Wanted: the large wheel of a compound gear in a hobby servo, 300,000 a year.

A steel pinion drives it at 9.0 mm centres: 11 teeth, module 0.4, 20°, profile shift +0.45, teeth thinned by 0.02 mm. The reduction is 3.09 : 1, and the mesh needs 0.06 mm of backlash, because the centres are moulded. At stall the wheel passes on 0.37 N m; without load it turns at 250 rpm, greased.

It is pressed onto the serrated stub of its own steel pinion, 5.05 mm over the tips and 1.9 mm long, which enters from below. That pinion runs on a pin, and its bore must not close up.

Take the upper face of the output gear below as zero. The roof's bush is at 2.35 mm. The driving teeth reach from −0.1 to 2.2 mm. The output shaft, 6.4 mm across, stands 10.4 mm from the wheel's axis.

The ratio and centres fix 34 teeth of module 0.4. The driver's shift of +0.45 calls for −0.45 here, which gives a tip diameter of 14.04 mm and clears the output shaft by 0.18 mm. The teeth are thinned by 0.04 mm, the rest of the backlash.

The tooth force is 0.37 / 0.0068 = 54 N. On a face of 1.9 mm, with a factor of 3.5 for form and notch, the root sees about 250 MPa. That is close to the yield of free-cutting brass, so I take hard-drawn phosphor bronze. The blank is turned and reamed from bar, then hobbed straight through.

The bore is 5.0 mm, only 0.05 mm smaller than the stub. Hard bronze squeezes more than brass would, and a light bite keeps the pinion free on its pin. One side has 0.15 mm chamfers on teeth and bore. It faces down, where the stub enters.

The part in CadQuery (millimetres):

```python
"""Third wheel, drawn upside down: z = 0 is its plain upper face, 2.2 mm above the output gear, and z runs down from there."""

from math import acos, cos, pi, radians, sin, tan
import cadquery as cq

PRESSURE_ANGLE = 20
SLOW_LASH = 0.06


class Gear:
    def __init__(self, module, teeth, shift, backlash):
        self.module = module
        self.teeth = teeth
        self.shift = shift
        self.backlash = backlash

    @property
    def pitch_r(self):
        return self.module * self.teeth / 2

    @property
    def tip_r(self):
        return self.pitch_r + self.module * (1 + self.shift)

    @property
    def root_r(self):
        return self.tip_r - 2.25 * self.module


def gear_pair(module, pinion_teeth, wheel_teeth, backlash, shift=0.45, pinion_lash=0.02):
    """The wheel loses the profile shift that the pinion gains, and takes the rest of the backlash."""
    return Gear(module, pinion_teeth, shift, pinion_lash), Gear(module, wheel_teeth, -shift, round(backlash - pinion_lash, 2))


PINION_2, WHEEL_3 = gear_pair(0.4, 11, 34, SLOW_LASH)
BREAK = 0.15  # chamfer of this wheel's teeth and bore
WHEEL_3_T = 1.9
WHEEL_3_BORE = 5.0


def polar(r, angle):
    return r * cos(angle), r * sin(angle)


def tooth_gaps(gear, thick):
    """All gaps of an involute spur gear that has a tooth on +X."""
    angle = radians(PRESSURE_ANGLE)
    base_r = gear.pitch_r * cos(angle)
    gap = gear.module * (pi / 2 - 2 * gear.shift * tan(angle)) + gear.backlash

    def flank(r, side):
        at_r = acos(min(1, base_r / r))
        return polar(r, side * (gap / (2 * gear.pitch_r) + (tan(at_r) - at_r) - (tan(angle) - angle)))

    foot_r, past_r = max(base_r, gear.root_r), gear.tip_r + 0.02
    middle_r = (2 * foot_r + past_r) / 3
    foot, low_foot = flank(foot_r, 1), flank(foot_r, -1)
    root, low_root = (tuple(v * gear.root_r / foot_r for v in p) for p in (foot, low_foot))
    one = (
        cq.Workplane("XY")
        .moveTo(gear.root_r, 0)
        .lineTo(*root)
        .lineTo(*foot)
        .threePointArc(flank(middle_r, 1), flank(past_r, 1))
        .lineTo(past_r + gear.module, 0)
        .lineTo(*flank(past_r, -1))
        .threePointArc(flank(middle_r, -1), low_foot)
        .lineTo(*low_root)
        .close()
        .extrude(thick)
        .val()
    )
    return (
        cq.Workplane("XY")
        .polarArray(0, 180 / gear.teeth, 360, gear.teeth)
        .eachpoint(lambda loc: one.moved(loc))
    )


gear = WHEEL_3
thick = WHEEL_3_T
bore = WHEEL_3_BORE

blank = (
    cq.Workplane("XY")
    .circle(gear.tip_r)
    .circle(bore / 2)
    .extrude(thick)
    .faces(">Z")
    .edges()
    .chamfer(BREAK)
)
result = blank.cut(tooth_gaps(gear, thick))
```
